Behind a robot's elbow is an opening through which a fitter reaches the cables. It needs a closure.
- Opening: 80 × 40 mm, the datum being its centre.
- Round it lies a flat milled seat, 110 × 66 mm with 9 mm corners, 2 mm below the outer surface, give or take 0.7 mm for the casting's draft.
- A soft gasket, 1.2 mm thick, lies in a recess of 90 × 50 mm, 1 mm deep, in that seat.
- Four blind M4 threads, 7.5 mm deep, at ±48 and ±27 mm.
- Only screw heads may stand more than 1 mm proud of the elbow.
- Coolant mist and swarf, IP54. The elbow swings, so mass counts.
- It is opened a few times in the arm's life.
- Quantity: 400 a year.

Nothing here needs depth, so a flat plate does. I cut it by laser from 2 mm aluminium 5052, tumble it to take off the edges, and paint it. The sheet fills the 2 mm seat and ends within 0.7 mm of the elbow's surface.

The outline is 108 × 64 mm with 8 mm corners: 1 mm of play all round, enough for paint and for lifting it out.

The plate bears on the metal seat outside the gasket, so at the screws the gasket is squeezed to 1 mm and no further. Between them the thin plate bows outward. A solid silicone gasket, 1.2 mm thick and 4.5 mm wide, pushes back with about 0.3 MPa at that squeeze, or 2.7 N/mm over both long sides. Over the 96 mm between screws a steady push of that size would bow the plate by 0.2 mm if its ends are held fast, and by 1 mm if they can tilt. But the push fades as the gasket spreads, so the bow ends at about 0.1 mm in the first case and 0.2 mm in the second. Such a gasket can so lose its whole 0.2 mm of squeeze there, and IP54 can't be counted on. I therefore ask the gasket's designer for soft closed-cell silicone sponge of the same outline, 1.5 mm thick, that pushes back with at most 0.1 MPa when squeezed to 1 mm. The brief still has the 1.2 mm gasket, so this must be settled before the hatch is made. With the sponge the plate bows by 0.33 mm at most, which leaves at least 0.17 mm of the 0.5 mm squeeze, so the gasket presses all round. It bows in the middle, where the draft puts the elbow's surface 0.7 mm above the plate, so it doesn't stand proud there.

The four holes are 4.5 mm for M4. They lie outside the gasket, so they need no seal of their own, and keep at least 2.1 mm of metal to the edge.

CAD program (OpenSCAD, mm):

```openscad
// Elbow hatch.

$fn = 96;

eps = 0.01;

sheet = 2;
clear_m4 = 4.5;

// width, height, corner radius
size = [108, 64, 8];
screws = [for (x = [48, -48], y = [27, -27]) [x, y]];

module rounded(w, h, r) {
    offset(r = r)
        square([w - 2 * r, h - 2 * r], center = true);
}

difference() {
    linear_extrude(height = sheet)
        rounded(size[0], size[1], size[2]);

    for (p = screws)
        translate([p[0], p[1], -eps])
            cylinder(d = clear_m4, h = sheet + 2 * eps);
}
```
